A level sensor reads the liquid in a spraying drone's tank through the tank's wall, so it must lie flat against the outside. Design what keeps it there.

The sensor is a plate 47.6 mm wide, 40 mm high and 4 mm thick, weighing 14 g. Its lead, 4.4 mm thick, leaves from the middle of the lower edge. The tank is HDPE with a 3.5 mm wall, which must not be pierced; the sensor's place is an upright flat patch about 70 mm wide, the floor of a recess 4 mm deep. There are 45 mm of free space above the sensor for changing it. That should take no tools, and vibration must not shake it out. Spray runs down the wall. Quantity: 2,000 a year.

Few adhesives hold on HDPE and the wall may not be drilled, so I make the holder of HDPE too and weld it on. Injection moulding gives it the small lips and the barb.

Two side posts stand 48 mm apart, 0.4 mm more than the sensor's width. Lips reach over its edges by about 2.3 mm, 4.1 mm from the wall, and so keep the plate flat against it. Short feet carry the lower corners and leave 38 mm open between them for the lead and for water.

The weld melts 0.5 mm of the posts' height away. Without stock for it, only 3.6 mm would be left under the lips for the 4 mm plate. Posts and feet are therefore moulded 0.5 mm longer toward the wall, and a stop in the welding fixture leaves 4.1 mm under the lips. The melt squeezed out would fill the 0.2 mm beside the plate, so the welded edges that face the sensor have a rebate, 1 mm wide and 1.5 mm high from the wall, to hold it.

A 5 mm cross bar ties the posts together. From it a tongue, 8 mm wide and 2.5 mm thick, points upward with a barb at its end. The sensor slides in from above and lifts the barb by 0.6 mm, which then drops behind its upper edge. Lifting the tongue frees it.

The lead goes in ahead of the plate and is 4.4 mm thick, but a plain bar would leave it only 4.1 mm, and a barb in the middle 3.4 mm. The tongue and its barb therefore stand 10 mm to one side, and the bar has a groove across the middle of its underside, 6 mm wide and 1 mm deep, which leaves the lead 5.1 mm.

The part in CadQuery (millimetres):

```python
"""Sensor holder. An H-shaped cage, welded in the tank's recess; the level sensor slides in from above, past a barb on the cross bar. z out of the wall."""

import cadquery as cq

DRAFT = 1

side = (
    cq.Sketch()
    .polygon([(24, 23), (24, -20.2), (19, -20.2), (19, -23), (27, -23), (27, 23), (24, 23)])
    .vertices()
    .fillet(1)
)

# The wall is at z = 0 once welded; the 0.5 mm below it melts
holder = cq.Workplane("XY", origin=(0, 0, 7)).placeSketch(side).extrude(-7.5, taper=DRAFT)
holder = holder.union(
    cq.Workplane("XY", origin=(23.5, 0, 7)).rect(4, 43).extrude(-2.9, taper=DRAFT)
)
holder = holder.mirror("YZ", union=True)

# Rebate for the melt, along the edges that face the sensor
holder = holder.cut(
    cq.Workplane("XY", origin=(0, 0, -1))
    .moveTo(0, (25 - 21.35) / 2)
    .rect(2 * 25.15, 25 + 21.35)
    .extrude(2.5, taper=DRAFT)
)
holder = holder.union(
    cq.Workplane("XY", origin=(0, 14, 7)).rect(50, 5).extrude(-2.9, taper=DRAFT)
)

# Groove for the lead; tongue and barb stand beside its path
holder = holder.cut(
    cq.Workplane("XY", origin=(0, 14, 4)).rect(6, 7).extrude(1.1, taper=DRAFT)
)
holder = holder.union(
    cq.Workplane("XY", origin=(10, 18.5, 7)).rect(8, 9).extrude(-2.5, taper=DRAFT)
)
holder = holder.union(
    cq.Workplane("YZ", origin=(7, 0, 0))
    .polyline([(20.2, 5), (20.2, 3.4), (20.7, 3.4), (22.8, 4.5), (22.8, 5)])
    .close()
    .extrude(6)
)

result = holder
```
